This part shuts the rear of a worm gear case and carries the tail of its output shaft. Take the case's rear face as zero, outward positive, angles from the worm's direction toward its motor, clockwise as seen from outside.

- Case: 93 mm bore, outside radius 54, six M4 threads at radius 50.2, at 25, 155, 200, 245, 295 and 340°.
- Tail bearing: sealed, 45 × 58 × 7, standing from −2 to +5. It takes 5 kN radially when the overload clutch slips.
- Inside, a 71 mm disc spring on the shaft ends at −3.5 and turns.
- Outside, a circuit board stands on three spacers at +6, with M3 screws at radius 33.5, at 105, 180 and 255°.
- The hull floor lies 52 mm from the axis, toward 270°.

Grease must not reach the board. We need 60 a year.

The bearing must line up with the shaft, so the part centres itself. A 92.96 mm spigot enters the 93 mm case bore, and the bearing seat is bored concentric with it. The seat is 57.98 mm, a light press for the 58 mm ring, and ends on a ledge 2 mm wide. At 5 kN the seat sees 5,000 / (58 × 7) = 12 MPa, so 6061 aluminium is ample.

The flange is 6 mm thick, which puts the board's spacers at their height. The spigot goes 3 mm into the case and stays 0.5 mm clear of the turning spring. That makes the wall 9 mm thick where the board screws go, so their M3 threads can be blind and no grease creeps through. The sealed bearing closes the middle, and non-setting sealant under the flange closes the joint with the case, which would otherwise leak round the spigot and out through the screw holes.

One side is cut flat at 51 mm from the axis, 1 mm clear of the floor. I mill it from plate, with 4.5 mm holes for the six case screws.

CAD program (CadQuery, mm):

```python
"""Flipper case back. The case's rear face lies at z = -22 and outward is -z; x points toward the worm's motor."""

import math
import cadquery as cq

SLIP = 0.04
PITCH = {2: 0.4, 2.5: 0.45, 3: 0.5, 4: 0.7, 5: 0.8, 6: 1, 8: 1.25, 12: 1.5}
CLEARANCE = {2: 2.4, 2.5: 2.9, 3: 3.4, 4: 4.5, 5: 5.5, 6: 6.6, 8: 9}
SHEET = 3.04
BELLY = 50
FLOOR = BELLY + SHEET
AXLE_HEIGHT = 105
SEAT_6809 = 57.98
CASE_BACK = -22
BACK_WALL = -19
TAIL_SEAT = -27
BOARD_FLOOR = -28
CASE_ANGLES = (25, -20, -65, 245, 200, 155)
FLIPPER_CASE = (54, 93, 50.2)


def polar(radius, angles, centre=(0, 0)):
    return [(centre[0] + radius * math.cos(math.radians(a)), centre[1] + radius * math.sin(math.radians(a))) for a in angles]


BOARD_SCREWS = polar(33.5, (105, 180, 255))


def tap(size, depth):
    """A blind tapped hole; the tap drill runs on two pitches past the thread."""
    drill = round(size - PITCH[size] + 0.001, 1)
    end = depth + 2 * PITCH[size]
    tip = end + drill / 2 / math.tan(math.radians(59))
    return (
        cq.Workplane("XZ")
        .polyline([(0, 0), (size / 2, 0), (size / 2, depth), (drill / 2, depth), (drill / 2, end), (0, tip)])
        .close()
        .revolve(360, (0, 0), (0, 1))
    )


def board_seat(chamber):
    """The wall that closes the worm case from behind; its sealed bearing keeps the grease from the circuit board."""
    return (
        cq.Workplane("XY", origin=(0, 0, BOARD_FLOOR))
        .circle((chamber - SLIP) / 2)
        .extrude(BACK_WALL - BOARD_FLOOR)
    )


def make_flipper_case_back():
    radius, chamber, screw_radius = FLIPPER_CASE
    bottom = FLOOR - AXLE_HEIGHT + 1
    below = cq.Workplane("XY").box(4 * radius, radius, 100).translate((0, bottom - radius / 2, 0))
    back = (
        cq.Workplane("XY", origin=(0, 0, BOARD_FLOOR))
        .circle(radius)
        .extrude(CASE_BACK - BOARD_FLOOR)
        .cut(below)
        .union(board_seat(chamber))
        .faces(">Z")
        .workplane(origin=(0, 0, 0))
        .cboreHole(54, SEAT_6809, BACK_WALL - TAIL_SEAT)
        .faces(">Z")
        .edges()
        .chamfer(0.5)
    )
    for x, y in BOARD_SCREWS:
        back = back.cut(tap(3, 6.2).translate((x, y, BOARD_FLOOR)))
    return (
        back.faces(">Z")
        .workplane(origin=(0, 0, 0))
        .pushPoints(polar(screw_radius, CASE_ANGLES))
        .hole(CLEARANCE[4])
    )


result = make_flipper_case_back()
```
